Two shells, joined face to face, form the removable top bar of a 600 V current transformer; one tool with a straight pull should serve both, for 40,000 a year. Heights are from the plane of two fixed steel tips, 111 mm apart. On these lands a loose steel bar, 130 x 12 x 16 mm, which must drop 2 mm when the top is removed and stay captive. Springs 8 mm across stand on it at ±51 mm and need 5.5 mm of height. Plastic collars, 20 x 16 mm, surround the tips up to -1 mm. The body's legs end at -6.9 mm. Its flexible ears, 25.2 mm apart inside, reach +21.6 mm, with grooves 16 mm long and 1 mm deep at ±50 mm whose upper 45 degree flank starts at +19.6 mm. Between the ears is a 76.2 mm wide window, to be closed at -14.4 mm. A hand may press with 200 N.

To serve as its own twin, the shell has a lip on its right half and a rebate on its left, with a pin on one side and a socket on the other. It is moulded in PC-ABS V0.

- **Outside:** the ends are 12.4 mm deep, so a pair has 0.2 mm play a side between the ears. The middle is 74.6 mm wide and reaches down to close the window. Its 0.8 mm side gaps let the bar tilt, so the ends can click out in turn.
- **Catch:** a 14 mm rib at each end stands 0.9 mm past the ear's face. A 25 degree slope spreads the ear on closing, and a 45 degree flank holds.
- **Inside:** the foot wall forms a ledge at -2 mm that keeps the steel captive. Ribs stop 1 mm above the seated steel and take a hard press.
- **Springs:** each sits between ribs, under two bevelled steps that keep it clear of the twin's lip.
- **Wall:** the raised middle is hollowed to an even thickness.

The part in FreeCAD (millimetres):

```python
"""Bar shell, drawn lying down: y is the height, with the plane of the steel tips at y = 178.4. The seam is z = 0 and the outer face looks to -z."""

import FreeCAD as App
import Part
from FreeCAD import Vector
from math import radians, sqrt, tan

WIDTH = 146
HEIGHT = 200
THICK = 30
WINDOW_W = 76.2
WINDOW_H = 127
SILL = 37
WALL, INSET, WALL_R, EAR_R, EDGE_R = 2.4, 0.3, 17, 1.5, 0.4
BAR_FOOT = 174
SHOULDER_GAP = 0.8
DRAFT, FINE_DRAFT, RIB, ROOT_R = 1, 0.5, 1.4, 0.6
PLAY = 0.2
FIT = 0.3
STEP, LIP_H, LIP_BEVEL, BOND = 1.15, 5.5, 0.4, 0.1
DOWEL_D, DOWEL_IN, BOSS_D = 2.4, 3, 5
BAR_DOWEL = (25, 171.5)
DETENT_X, DETENT_Z, DETENT_L, CREST, CATCH = 50, 199, 14, 0.2, 0.9
LEAD_IN, ENTRY = 25, 2  # slope and length of lead-ins
FLOOR = WALL - THICK / 2
BAR_END = FLOOR + PLAY
BAR_FLOOR = BAR_END + WALL
LINTEL = SILL + WINDOW_H
MIDDLE_W, MIDDLE_H, MIDDLE = WINDOW_W - 2 * SHOULDER_GAP, HEIGHT - LINTEL, (0, (HEIGHT + LINTEL) / 2)
RIB_TOP, SLOPE = -PLAY, tan(radians(LEAD_IN))
LEG_X = 55.5
TIP_Z = 178.4
BAR_CORE_L = 130
BAR_CORE_H = 12
BAR_CORE_T = 16
OVERPUSH = 1
SPRING_X = 51
SPRING_D = 8
SPRING_L = 5.5
ROOF_RIB_X = 14
SPRING_SEAT_W = 2.6
SPRING_Z = TIP_Z + BAR_CORE_H
TUBE_W = 20
TUBE_T = 16
SIDES = (1, -1)


def pair(x, y):
    return [(side * x, y) for side in SIDES]


def mirrored(shape):
    return shape.mirror(Vector(0, 0, 0), Vector(1, 0, 0))


def rounded(corners, z):
    """A closed wire in the plane at z with square corners, each given as x, y and radius."""
    points = [Vector(x, y, z) for x, y, r in corners]
    bends = []
    for i, (x, y, r) in enumerate(corners):
        p = points[i]
        a = (points[i - 1] - p).normalize() * r
        b = (points[(i + 1) % len(points)] - p).normalize() * r
        bends.append((p + a, p + (a + b) * (1 - sqrt(0.5)), p + b))
    edges = []
    for i, (start, middle, end) in enumerate(bends):
        edges.append(Part.LineSegment(bends[i - 1][2], start).toShape())
        if corners[i][2] > 0:
            edges.append(Part.Arc(start, middle, end).toShape())
    return Part.Wire(edges)


def rectangle(x, y, width, length, z, r=0):
    """A rectangle centred on x, y."""
    x0, x1, y0, y1 = x - width / 2, x + width / 2, y - length / 2, y + length / 2
    return rounded([(x0, y0, r), (x1, y0, r), (x1, y1, r), (x0, y1, r)], z)


def block(x, y, width, length, base, top, draft):
    """A rectangular block that narrows by the draft from base to top."""
    run = 2 * abs(top - base) * tan(radians(draft))
    return Part.makeLoft([rectangle(x, y, width, length, base),
                          rectangle(x, y, width - run, length - run, top)], True, True)


def half_outline(inset, z, end):
    """The bar's outline to the right of x = end."""
    bottom, foot, top = LINTEL + INSET + inset, BAR_FOOT + inset, HEIGHT - INSET - inset
    middle, side = MIDDLE_W / 2 - INSET - inset, WIDTH / 2 - INSET - inset
    corner_r = max(2 * EDGE_R - inset, 0)
    return rounded([(end, bottom, 0), (middle, bottom, corner_r), (middle, foot, 2 * EDGE_R + inset),
                    (side, foot, corner_r), (side, top, WALL_R - inset), (end, top, 0)], z)


def half(inset, base, top, draft, end):
    """The right half of the inset outline as a solid, with draft on its end too."""
    run = abs(top - base) * tan(radians(draft))
    return Part.makeLoft([half_outline(inset, base, end), half_outline(inset + run, top, end + run)], True, True)


def whole(inset, base, top, draft):
    """The inset outline as a solid that narrows by the draft from base to top."""
    run = abs(top - base) * tan(radians(draft))
    right = Part.makeLoft([half_outline(inset, base, 0), half_outline(inset + run, top, 0)], True, True)
    return right.fuse(mirrored(right)).removeSplitter().Solids[0]


def tray(base, floor):
    """The walls of a half shell. The lip is glued into the other half's rebate; twins have the lip on the right only."""
    walls = whole(0, base, 0, DRAFT)
    lip = half(STEP + BOND, 0, LIP_H, DRAFT, PLAY)
    lip = lip.makeChamfer(LIP_BEVEL, [e for e in lip.Edges if e.CenterOfMass.z > LIP_H - 0.01])
    room = whole(WALL, floor, floor + THICK, -FINE_DRAFT)
    room = room.makeFillet(ROOT_R, [e for e in room.Edges if e.CenterOfMass.z < floor + 0.01])
    return walls.fuse(lip).cut(room)


def rebate():
    """Room for the other half's lip, in the wall and in the ribs that meet it; twins have it on the left only."""
    depth = LIP_H + BOND
    groove = mirrored(half(STEP, 0, -depth, DRAFT, 0))
    return groove.cut(whole(WALL + FIT, -depth, 0, DRAFT))


def dowel_and_boss(x, y):
    """A taper pin, and the socket in which the other half's pin seats without play."""
    pin, boss = [Vector(px, py, FLOOR) for px, py in pair(x, y)]
    slope = tan(radians(FINE_DRAFT))
    pin_h = DOWEL_IN - FLOOR
    tip_r = DOWEL_D / 2 - pin_h * slope
    dowel = Part.makeCone(DOWEL_D / 2, tip_r, pin_h, pin)
    tip = Part.makeCone(tip_r, tip_r - LIP_BEVEL, LIP_BEVEL, pin + Vector(0, 0, pin_h))
    socket_r = DOWEL_D / 2 + FLOOR * slope
    socket = Part.makeCone(socket_r + FLOOR * slope, socket_r, -FLOOR, boss)
    return [dowel.fuse(tip), Part.makeCone(BOSS_D / 2, BOSS_D / 2 + FLOOR * slope, -FLOOR, boss).cut(socket)]


def ribs(xs, width, y0, y1, top, floor=FLOOR):
    """Drafted ribs that run from y0 to y1 and rise from the floor to top."""
    return [block(x, (y0 + y1) / 2, width, y1 - y0, floor, top, FINE_DRAFT) for x in xs]


def side_ribs(x, y, floor=FLOOR):
    """A rib from each side wall inward to x."""
    side_wall = WIDTH / 2 - WALL
    return ribs([side * (x + side_wall) / 2 for side in SIDES], side_wall - x, y - RIB, y, RIB_TOP, floor)


def collar_notches(y, side_play):
    """Half of the two openings through which the plastic collars pass a wall."""
    base = -TUBE_T / 2 - FIT
    return [block(px, py, TUBE_W + 2 * side_play, WALL + 1, base, base + TUBE_T, -DRAFT)
            for px, py in pair(LEG_X, y)]


def bar_along_x(x, length, points):
    """Extrudes a profile of (y, z) points from x along the x axis."""
    profile = Part.makePolygon([Vector(x, y, z) for y, z in points + points[:1]])
    return Part.Face(profile).extrude(Vector(length, 0, 0))


def detents(length, crest, catch):
    """The catch ribs: a long lead-in below, and above it the 45 degree flank that holds the bar down."""
    rise, top = catch + PLAY, DETENT_Z - catch
    points = [(top - crest - rise / SLOPE, BAR_END), (top - crest, FLOOR - catch),
              (top, FLOOR - catch), (top + rise, BAR_END)]
    return [bar_along_x(side * DETENT_X - length / 2, length, points) for side in SIDES]


def fork_bevels(y, z, run):
    """Lead-ins across both ends of the bar: wedges that start at y on the face z and deepen over the run."""
    wedge = bar_along_x(MIDDLE_W / 2, (WIDTH - MIDDLE_W) / 2, [(y, z), (y + run, z - run * SLOPE), (y + run, z)])
    return [wedge, mirrored(wedge)]


def foot_bevels():
    return fork_bevels(BAR_FOOT + ENTRY, BAR_END, -ENTRY - 2 * EDGE_R)


def bar_recess():
    """Hollows the bar's raised middle to an even wall."""
    margin = 2 * (WALL + 2 * ROOT_R)
    return block(*MIDDLE, MIDDLE_W - margin, MIDDLE_H - margin, BAR_FLOOR, FLOOR, DRAFT)


def spring_seats():
    """Two steps in each pocket keep the spring out of the way of the other half's lip; bevels lead it under them"""
    steps = [side * SPRING_X + way * SPRING_D / 2 for side in SIDES for way in SIDES]
    seats = []
    for seat in ribs(steps, SPRING_SEAT_W, SPRING_Z + SPRING_L, HEIGHT - WALL, RIB_TOP, BAR_FLOOR):
        top_edges = [e for e in seat.Edges if e.CenterOfMass.z > RIB_TOP - 0.01]
        front = min(top_edges, key=lambda e: e.CenterOfMass.y)
        seats.append(seat.makeChamfer(LIP_BEVEL, [front]))
    return seats


roof, stop = HEIGHT - WALL, SPRING_Z + OVERPUSH
middle = Part.Face(rectangle(*MIDDLE, MIDDLE_W, MIDDLE_H, -THICK / 2, EAR_R)).extrude(Vector(0, 0, WALL + PLAY))
middle = middle.makeFillet(EDGE_R, [e for e in middle.Edges if e.CenterOfMass.z < -THICK / 2 + 0.01])
shell = middle.fuse(tray(BAR_END, BAR_FLOOR)).removeSplitter()
shell = shell.cut(bar_recess())
shell = shell.fuse(dowel_and_boss(*BAR_DOWEL))
shell = shell.cut(collar_notches(BAR_FOOT + WALL / 2, SHOULDER_GAP))
shell = shell.fuse(detents(DETENT_L, CREST, CATCH)).removeSplitter()
shell = shell.cut(foot_bevels())
# Ribs guide the floating core; those that pocket the springs also end its lift
cheeks = [side * SPRING_X + way * (SPRING_D + RIB + 1) / 2 for side in SIDES for way in SIDES]
shell = shell.fuse(ribs([min(cheeks), max(cheeks)], RIB, TIP_Z, stop - 1, -BAR_CORE_T / 2 - FIT, BAR_FLOOR))
shell = shell.fuse(ribs(cheeks, RIB, stop, roof, RIB_TOP, BAR_FLOOR))
shell = shell.fuse(ribs([side * SPRING_X for side in SIDES], RIB, stop, roof, -(SPRING_D + 1) / 2, BAR_FLOOR))
shell = shell.removeSplitter().fuse(spring_seats())
shell = shell.fuse(ribs([side * ROOF_RIB_X for side in SIDES], RIB, stop, roof, RIB_TOP))  # under the hand that presses the roof
shell = shell.fuse(side_ribs(BAR_CORE_L / 2 + FIT, TIP_Z + BAR_CORE_H / 3, BAR_FLOOR)).removeSplitter()
shell = shell.cut(rebate())

result = shell.removeSplitter()
Part.show(result)
```
